- Supports the upper end of a fixed steel gear pin in a servo's moulded cover, glass-filled nylon.
- Datum: upper end of the bearing sleeve in the gear that turns on the pin, z up.
- Pin: 2 mm m6, hardened, ending at z 2.95 with a 0.2 mm chamfer. It must sit snugly.
- The cover's material begins above z 3.15. A boss can reach down round this part.
- That boss dips into a recess in the gear, 9.5 mm across. It needs at least 1.1 mm of wall and 0.6 mm of running gap.
- The gear may rise against this part, after 0.15 mm of end play. Its bearing sleeve is 3 mm across, and rough staked metal lies outside 4.7 mm.
- Load: 215 N sideways at stall, greased.
- 100,000 a year.

Pressed straight into nylon, a 2 mm pin would load it at more than 40 MPa. A bush spreads that load, so it should be as wide and as long as the room allows.

The recess sets the width: 9.5 mm less two gaps of 0.65 mm and two walls of 1.1 mm leaves 6 mm. The length is 3 mm, from z 0.15 to 3.15. After chamfers and lead-ins, about 2.45 mm bears. That gives 215 / (6 x 2.45) = 15 MPa on the nylon and 215 / (2 x 2.45) = 44 MPa on the bore.

Brass carries this and turns quickly from bar. The 2 mm bore is reamed to H7, which holds the m6 pin within 0.01 mm, with a 0.15 mm chamfer at each end.

The lower end has a nose 3.2 mm across and 0.25 mm high. It is the gear's thrust face: it touches the sleeve and stays clear of the staked metal.

The model, in CadQuery:

```python
"""Long bush, drawn upside down: z = 0 here is its upper end, at z 3.15 from the brief's datum, and the nose points up."""

import cadquery as cq

PIN_D = 2
LONG_BUSH_D = 6
LONG_BUSH_L = 3
NOSE_D = 3.2
NOSE_H = 0.25
EDGE = 0.15  # lead-in of small turned pieces

body = LONG_BUSH_L - NOSE_H
bush = (
    cq.Workplane("XY")
    .circle(LONG_BUSH_D / 2)
    .extrude(body)
    .faces("<Z")
    .edges()
    .chamfer(EDGE)
    .faces(">Z")
    .workplane()
    .circle(NOSE_D / 2)
    .extrude(NOSE_H)
    .faces(">Z")
    .workplane()
    .hole(PIN_D)
)

# both ends of the bore
bush = bush.edges("%CIRCLE").edges(cq.selectors.RadiusNthSelector(0)).chamfer(EDGE)

result = bush
```
